Round a pool robot's impeller goes a duct that guides the water up and keeps fingers out. z runs up from the faces of the mounting bosses.
- Bosses: four, at x and y ±31 mm, for 3.5 mm screws. They stand 9 mm high on the motor box's flat cover.
- Impeller: 66 mm across, three blades, z 3 to 20, at 2,700 rpm. Its screw's head reaches z 23.1.
- Water comes in from all sides below the duct and leaves upward with a twist, which should be taken out.
- A removable bucket drops over the duct. Its deck's underside lies at z 13. From there the collar's bore narrows from 74.2 mm to 73.5 mm at z 33.5, with a 3 mm lead-in at its mouth.
- The discharge tube begins at z 35.
- From above, a 5.6 mm finger must not get through.
- Chlorinated water; 30,000 a year.

Duct, vanes, finger guard and fence can all draw along the pump's axis, so they are one moulding. ABS is stiff enough and holds the round bore.

The bore is 69 mm at the bottom and 67.8 mm at the top, which leaves the blades 1.3 to 1.5 mm: room for sand and some bending, at the price of a little leakage. The wall is about 2.5 mm. Outside it tapers too, so the bucket's collar finds its way down and ends with about 0.3 mm all round.

Four 3 mm feet reach out to the bosses, each with two small gussets, and leave the space between them for the inflow. At the top, seven vanes, 8 mm deep, straighten the flow. Seven against three blades means that no two blades pass a vane at once. Three rings and a hub tie the vanes together and leave slots of 5.3 mm. The guard's underside clears the impeller's screw by 2.9 mm.

The guard keeps fingers out only from above: with the bucket lifted out, the 12 mm gap between cover and duct would let a finger reach the blades from the side. So a fence of 32 pins, each 2.5 mm wide, hangs from the duct's lower edge and the feet down to z −7, which leaves about 4.5 mm between the pins and 2 mm under them. Pins 2 mm wide would leave 5 mm, and about 2 N sideways on each of two tips would part them for a 5.6 mm finger; at 2.5 mm it takes about 9 N. With 5 mm under the pins, a 6 mm finger would still slip in where the two gaps meet. The fence takes over a quarter of the inflow's opening, so the pump's flow must be measured with it in place.

The part in CadQuery (millimetres):

```python
"""Shroud. Here the faces of the mounting bosses lie at z = 163."""

import math
import cadquery as cq

WALL = 3
DRAFT, SLIM = 1, 0.6  # degrees; SLIM on deep walls, ribs and bores
SIDES = (-1, 1)
SCREW = {2.9: (2.3, 3.3, 6.4), 3.5: (2.8, 3.9, 8), 4.2: (3.4, 4.6, 9.5), 4.8: (3.8, 5.2, 11)}
SHROUD_R, SHROUD_Z, STATOR_Z, GUARD_R = 34, (163, 197), 189, (6.4, 13.5, 20.6, 27.7)
SHROUD_SCREWS = [(a * 31, b * 31) for a in SIDES for b in SIDES]
DECK_Z = 176


def lean(height, draft=SLIM):
    return height * math.tan(math.radians(draft))


def block(us, width, start, end, draft):
    """A drafted pad or rib with a rectangular root, centred on the x axis."""
    (u0, u1), k = us, lean(abs(end - start), draft)
    return (
        cq.Workplane("XY", origin=((u0 + u1) / 2, 0, start))
        .rect(u1 - u0, width)
        .workplane(offset=end - start)
        .rect(u1 - u0 - 2 * k, width - 2 * k)
        .loft(ruled=True)
    )


def turned(profile):
    """The (radius, z) outline revolved about z."""
    return cq.Workplane("XZ").polyline(profile).close().revolve(360, (0, 0, 0), (0, 1, 0))


def fin(outline, middle, thick, z0, z1):
    """A rib with that (x, z) outline, thick at height z0 and drafted toward z1."""
    tip = thick / 2 - lean(abs(z1 - z0))
    wedge = (
        cq.Workplane("YZ")
        .polyline([(middle - thick / 2, z0), (middle + thick / 2, z0), (middle + tip, z1), (middle - tip, z1)])
        .close()
        .extrude(100)
    )
    return (
        cq.Workplane("XZ", origin=(0, middle, 0))
        .polyline(outline)
        .close()
        .extrude(thick, both=True)
        .intersect(wedge)
    )


def around(body, count, start=0):
    """Copies of the body turned about z."""
    shape = body.val()
    return cq.Workplane("XY").polarArray(0, start, 360, count).eachpoint(lambda loc: shape.moved(loc))


low, top = SHROUD_Z
r, ring = SHROUD_R, low + WALL
shroud = turned([(r + 0.8, ring), (r + 3, ring), (r + 2.4, top - 2), (r + 1.3, top), (r - 0.1, top), (r + 0.5, ring + 1)])

reach = math.hypot(*SHROUD_SCREWS[0])
inner, outer = r + 0.9, reach + 5
lugs = (
    cq.Workplane("XY", origin=(0, 0, low))
    .polarArray((inner + outer) / 2, 45, 360, 4)
    .rect(outer - inner, 12)
    .extrude(WALL)
    .edges("|Z")
    .fillet(2)
)
shroud = shroud.union(lugs)
for y in (-4.8, 4.8):
    rib = fin([(r + 1.5, ring), (reach + 4, ring), (r + 1.5, DECK_Z - 1)], y, 1.8, ring, DECK_Z)
    shroud = shroud.union(around(rib, 4, 45))

# a fence keeps fingers out from the side; it ends 2 over the cover, and two pins hang from each foot
shroud = shroud.union(around(block((r + 0.85, r + 2.9), 2.5, ring + 0.5, low - 7, SLIM), 32, 180 / 32))

# stator vanes
shroud = shroud.union(around(block((GUARD_R[0] - 0.3, r + 1), 2, top, STATOR_Z, DRAFT), 7))

# hub and finger guard: no slot passes a child's finger of 5.6
for ring_r in GUARD_R:
    shroud = shroud.union(
        turned([(ring_r - 0.8, STATOR_Z), (ring_r + 0.8, STATOR_Z), (ring_r + 0.9, top), (ring_r - 0.9, top)])
    )
shroud = shroud.union(cq.Workplane("XY", origin=(0, 0, top - 2)).circle(GUARD_R[0]).extrude(2))

screw_holes = (
    cq.Workplane("XY", origin=(0, 0, low - 1))
    .pushPoints(SHROUD_SCREWS)
    .circle(SCREW[3.5][1] / 2)
    .extrude(WALL + 1.5)
)
result = shroud.cut(screw_holes)
```
